A belt conveyor shelf on a robot has two side rails, 460 mm apart inside, which this part must tie together so that their roller bearings line up; it also carries the slider plates under the belt. From the shelf's centreline and the rollers' axis height, the plates' underside is 16 mm up, with M3 screws at ±30.5 and ±200.5 mm, and a rib on the returning belt runs up to 16.8 mm below the axis. Each rail has holes for two M4 screws, 8 mm above and below the axis, and for a 4 mm dowel on it. Leads up to 6 mm thick must cross, the worst load is 200 N at mid-span, and 600 are made a year.

The space between the plates and the returning rib is 32.8 mm high. A flat bar 32 mm high and 10 mm thick fills it and clears the rib by 0.8 mm. Its ends set the rails' distance and keep them parallel, for which a saw cut is too rough. So it is sawn from 6061-T6 a little long and its ends are milled square to 460 mm, the two members of a shelf alike within 0.1 mm.

With 200 N at mid-span the moment is 23 N·m, and 23,000 / (10 x 32² / 6) = 13.5 MPa. Six 22 mm holes let leads and their plugs through. The nearest is 75 mm from the middle, where the moment has fallen enough that the stress is again about 13.5 MPa.

Each end has a reamed 4 mm hole, 10 mm deep, for a pressed dowel that locates the rail; two M4 threads beside it only clamp. Four M3 threads in the top edge, 6 mm deep, hold the plates. All holes are made in a jig, so the members match.

The model, in CadQuery:

```python
"""Crossmember."""

import cadquery as cq

BOTH = (-1, 1)
PITCH = {3: 0.5, 4: 0.7, 5: 0.8, 6: 1, 8: 1.25}
LENGTH = 574
END = LENGTH / 2
UPRIGHT_D = 40
UPRIGHT_X = END - UPRIGHT_D
HANGER_T = 4
SHIM_T = 1
RAIL_T = 12
RAIL_OUT = UPRIGHT_X - SHIM_T - HANGER_T
RAIL_IN = RAIL_OUT - RAIL_T
CROSS_T = 10
CROSS_H = 32
CROSS_SCREW_Z = 8
CROSS_PORTS = (-165, -120, -75, 75, 120, 165)
RAIL_DOWEL_D = 4
RAIL_DOWEL_SEAT = 10
BED_X = (4, 227)
BED_SCREW = 85
BED_MID = sum(BED_X) / 2


def holes(body, face, points, d, depth):
    return body.faces(face).workplane(origin=(0, 0, 0)).pushPoints(points).hole(d, depth)


def blind_threads(body, face, points, d, depth):
    body = holes(body, face, points, d, depth)
    return holes(body, face, points, d - PITCH[d], depth + 2 * PITCH[d])


member = cq.Workplane("XY").box(2 * RAIL_IN, CROSS_T, CROSS_H)
member = holes(member, "<Y", [(x, 0) for x in CROSS_PORTS], 22, CROSS_T)
member = blind_threads(member, ">Z", [(s * BED_MID + k * BED_SCREW, 0) for s in BOTH for k in BOTH], 3, 6)
for end in ("<X", ">X"):
    member = blind_threads(member, end, [(0, k * CROSS_SCREW_Z) for k in BOTH], 4, 10)
    member = holes(member, end, [(0, 0)], RAIL_DOWEL_D, RAIL_DOWEL_SEAT)

result = member
```
